We need the bottom front member of a welded machine cabinet. It closes the 1220 mm gap between two 40 mm square corner posts, flush with them front and back. A 40 mm centre post stands on its middle.

Two doors turn on 6 mm pins that reach about 10 mm down into it. The pin axes are 587.5 mm either side of the middle and 8.5 mm behind the front face. Take 6 kg for each door.

When the machine is rolled, a castor pushes up under this member, through a 16 mm thick welded pad, 463 mm either side of the middle. Take 1840 N on each, held down by the corner posts, whose centres are at 630 mm. Workshop floor, occasional water. 60 a year.

The castors decide the section. Between them the bending moment is 1840 N × (630 − 463) mm = 307 N·m. A 40 x 40 x 2.5 mm square tube with its rounded corners has a section modulus of 4270 mm³, so it sees 72 MPa. S235 carries that easily and welds well, and 40 mm matches the posts on all faces.

The piece is sawn square to 1220 mm, with no end preparation.

The door pins need only the upper wall. Two 6.3 mm holes give a 6 mm pin 0.3 mm of play, and the hollow tube takes the pin's end. The lower wall stays whole. The holes sit 42.5 mm from the post centres, where the moment has fallen to 78 N·m, so they cost no useful strength. They are drilled in a jig, since their spacing sets how both doors hang. Powder coat follows with the welded cabinet. Both pin holes are plugged for it, since 0.08 mm of coat on their walls would leave the pins only 0.14 mm of play.

The part in build123d (millimetres):

```python
"""Sill. The origin is in the middle of the tube, on its axis: x runs along it, y to the rear, z up; the front face is at y = -20."""

import math
from functools import cache
from build123d import *

DOWN = (0, 0, -1)
SIDES = (-1, 1)
CUT = Mode.SUBTRACT
WIDTH = 1300
TUBE, TUBE_WALL, TUBE_R = 40, 2.5, 3
SPAN = WIDTH - 2 * TUBE
DOOR_GAP = 2.5
DOOR_W = (SPAN - TUBE) / 2 - 2 * DOOR_GAP
DOOR_X = TUBE / 2 + DOOR_GAP + DOOR_W / 2
PIVOT_IN = 20
PIVOT_Y = 8.5
PIVOT_D = 6
PIVOT_X = DOOR_X + DOOR_W / 2 - PIVOT_IN


def rods(d, spots, way, length, mode=Mode.ADD):
    with Locations(*[Plane(at, z_dir=way).location for at in spots]):
        Cylinder(d / 2, length, align=(Align.CENTER, Align.CENTER, Align.MIN), mode=mode)


def holes(d, spots, way, depth):
    rods(d, spots, way, depth, CUT)


def outline(points):
    """A sketch through corners (u, v), or (u, v, radius)."""
    with BuildSketch() as shape:
        Polygon(*[p[:2] for p in points], align=None)
        for radius in {p[2] for p in points if len(p) > 2 and p[2] > 0}:
            corners = [p[:2] for p in points if p[2:] == (radius,)]
            fillet([v for v in shape.vertices() if any(math.dist((v.X, v.Y), c) < 1e-6 for c in corners)], radius)
    return shape.sketch


def rounded(w, h, r, x=0, y=0):
    return [(x - w / 2, y - h / 2, r), (x + w / 2, y - h / 2, r), (x + w / 2, y + h / 2, r), (x - w / 2, y + h / 2, r)]


def prism(points, start, end, plane=Plane.XY, mode=Mode.ADD):
    """Extrudes an outline from start to end along the plane's normal."""
    extrude(plane.offset(start) * outline(points), end - start, plane.z_dir, mode=mode)


def square_tube(length, plane):
    prism(rounded(TUBE, TUBE, TUBE_R), -length / 2, length / 2, plane)
    prism(rounded(TUBE - 2 * TUBE_WALL, TUBE - 2 * TUBE_WALL, TUBE_R - TUBE_WALL), -length / 2, length / 2, plane, CUT)


@cache
def make_sill():
    with BuildPart() as part:
        square_tube(SPAN, Plane.YZ)
        holes(PIVOT_D + 0.3, [(s * PIVOT_X, PIVOT_Y - TUBE / 2, TUBE / 2) for s in SIDES], DOWN, TUBE_WALL)
    return part.part


result = make_sill()
```
